The cast base of a table-top robot has a service window in each side, for setting a belt and changing two cells. Each window needs a removable cover; 600 a year, the same piece on both sides.

Datum: x rearward from the base's vertical axis, z up from the table (mm).
- A milled pad surrounds the window: x 26 to 125, z 64 to 137.
- Window: x 36 to 115, z 74 to 127.
- Tapped M3 holes at x 31 and 120, z 69 and 132.
- A 4 mm panel on the rear face ends at x 129; the cover should finish level with it.
- Indoor air, hand pressure only. The robot is painted.

A flat window on a flat pad needs only a flat plate, so it is laser-cut from 2 mm DC01 sheet and painted. There is no bend and no tool.

The outline is 103 x 73 mm: x 26 to 129 and z 64 to 137. It covers the whole milled pad, overlaps the window by 10 mm at the front, top and bottom, and ends level with the rear panel. The corners have a 2 mm radius.

Four 3.4 mm holes take the M3 screws outside the window's edge. They are plain, not countersunk. Either face can therefore go outward, and one blank fits the left and the right side.

CAD program (build123d, mm):

```python
"""Side plate, drawn lying flat: x is the brief's x, y is the brief's z (up from the table), and the thickness is along z."""

import math
from functools import cache
from build123d import *

Z = Vector(0, 0, 1)
LEAD_IN = 0.5
PANEL = 4
PITCH = {3: 0.5, 4: 0.7, 5: 0.8, 10: 0.75}
CLEARANCE = {3: 3.4, 4: 4.5, 8: 9, 10: 10.2}
BASE_HEIGHT = 137
BASE_REAR = 125
PAD_FRONT = 26
PAD_BOTTOM = 64
SIDE_PLATE = 2
SIDE_PLATE_HOLES = [(x, z) for x in (31, 120) for z in (69, 132)]
NOTCH = 11


def plan_view(u, v, level):
    return Vector(u, v, level)


def polar(r, angle):
    return r * math.cos(math.radians(angle)), r * math.sin(math.radians(angle))


def arcs(chain, inset=0):
    """Start, middle and end of each arc of an outline."""
    normals = []
    for (u0, v0, r0), (u1, v1, r1) in zip(chain, chain[1:] + chain[:1]):
        normals.append(math.atan2(v1 - v0, u1 - u0) - math.acos((r0 - r1) / math.hypot(u1 - u0, v1 - v0)))
    found = []
    for k, (u, v, r) in enumerate(chain):
        start, end = normals[k - 1], normals[k]
        sweep = (end - start) % math.tau if r > 0 else -((start - end) % math.tau)
        found.append([(u + (r - inset) * math.cos(start + sweep * t), v + (r - inset) * math.sin(start + sweep * t)) for t in (0, 0.5, 1)])
    return found


def outline(chain, level=0, inset=0, view=plan_view):
    corners = [[view(*p, level) for p in arc] for arc in arcs(chain, inset)]
    edges = []
    for arc, following in zip(corners, corners[1:] + corners[:1]):
        edges += [Edge.make_three_point_arc(*arc), Edge.make_line(arc[2], following[0])]
    return Wire(edges)


def rectangle(u0, u1, v0, v1, r):
    return [(u1 - r, v0 + r, r), (u1 - r, v1 - r, r), (u0 + r, v1 - r, r), (u0 + r, v0 + r, r)]


def curved_slot(r, width, half_angle, middle=0):
    return Face(Wire([Edge.make_three_point_arc(*(polar(r, middle + k * half_angle) for k in (-1, 0, 1)))]).offset_2d(width / 2))


def prism(view, chain, start, end, inset=0):
    return Solid.extrude(Face(outline(chain, start, inset, view)), view(0, 0, end - start))


def block(x0, x1, y0, y1, z0, z1):
    return Solid.make_box(abs(x1 - x0), abs(y1 - y0), abs(z1 - z0), Plane((min(x0, x1), min(y0, y1), min(z0, z1))))


def spun(profile, at=(0, 0, 0), along=Z):
    """A body of revolution from corners (radius, height)."""
    plane = Plane(at, z_dir=along)
    corners = [plane.from_local_coords((r, 0, z)) for r, z in profile]
    return Solid.revolve(Face(Wire.make_polygon(corners)), 360, Axis(at, along))


def drill_point(d):
    return d / 2 / math.tan(math.radians(59))


def pilot_hole(cut):
    """Diameter and full depth of the hole that is drilled for a feature."""
    if cut.kind.startswith("tap"):
        return round(cut.d - PITCH[cut.d], 1), thread_depth(cut) + 1.8 * PITCH[cut.d]
    return (cut.d - 0.2, cut.depth + 0.7) if cut.kind == "ream" else (cut.d, cut.depth)


def thread_depth(cut):
    return cut.depth + (2.2 * PITCH[cut.d] if cut.kind == "tap through" else 0)


def cutters(cut):
    r = cut.d / 2
    if cut.kind == "face":
        a, b = cut.spots[0], cut.spots[1] + cut.out * cut.depth
        return [block(a.X, b.X, a.Y, b.Y, a.Z, b.Z)]
    if cut.kind == "pocket":
        view, chain, level = cut.shape
        return [Solid.extrude(Face(outline(chain, level, view=view)), cut.out * -cut.depth)]
    if cut.kind == "slot":
        return [Solid.extrude(Face(outline([(p.X, p.Y, r) for p in cut.spots], cut.spots[0].Z)), cut.out * -cut.depth)]
    if cut.kind == "notch":
        return [prism(plan_view, [(p.X, p.Y, r), (p.X + u, p.Y + v, r)], p.Z, p.Z - cut.depth) for p, way in zip(cut.spots, cut.shape) for u, v in [polar(NOTCH, way)]]
    if cut.kind == "track":
        return [Solid.extrude(Pos(cut.spots[0]) * curved_slot(cut.shape[0], cut.d, *cut.shape[1:]), cut.out * -cut.depth)]
    if cut.kind == "seat":
        profile = [(0, 0), (r + LEAD_IN, 0), (r, LEAD_IN), (r, cut.depth), (0, cut.depth)]
    elif cut.kind in ("bore", "back"):
        profile = [(0, 0), (r, 0), (r, cut.depth), (0, cut.depth)]
    elif cut.kind == "sink":
        profile = [(0, 0), (r, 0), (0, r)]
    else:
        d, depth = pilot_hole(cut)
        full = [(r, 0), (r, thread_depth(cut)), (d / 2, thread_depth(cut))] if d < cut.d else [(r, 0)]
        profile = [(0, 0), *full, (d / 2, depth), (0, depth + drill_point(d))]
    return [spun(profile, spot, -cut.out) for spot in cut.spots]


def machine(cuts):
    """Takes the features off the part being built, one after another."""
    for cut in cuts:
        add(cutters(cut), mode=Mode.SUBTRACT, clean=False)


def flat_piece(blank, thickness, cuts=()):
    with BuildPart() as plate:
        extrude(blank, amount=thickness, dir=Z)
        machine(cuts)
    return plate.part


def pierced(chain, holes, d):
    with BuildSketch() as blank:
        add(Face(outline(chain)))
        with Locations(*holes):
            Circle(d / 2, mode=Mode.SUBTRACT)
    return blank.sketch


def side_plate_blank():
    return pierced(rectangle(PAD_FRONT, BASE_REAR + PANEL, PAD_BOTTOM, BASE_HEIGHT, 2), SIDE_PLATE_HOLES, CLEARANCE[3])


@cache
def make_side_plate():
    return flat_piece(side_plate_blank(), SIDE_PLATE)


result = make_side_plate()
```
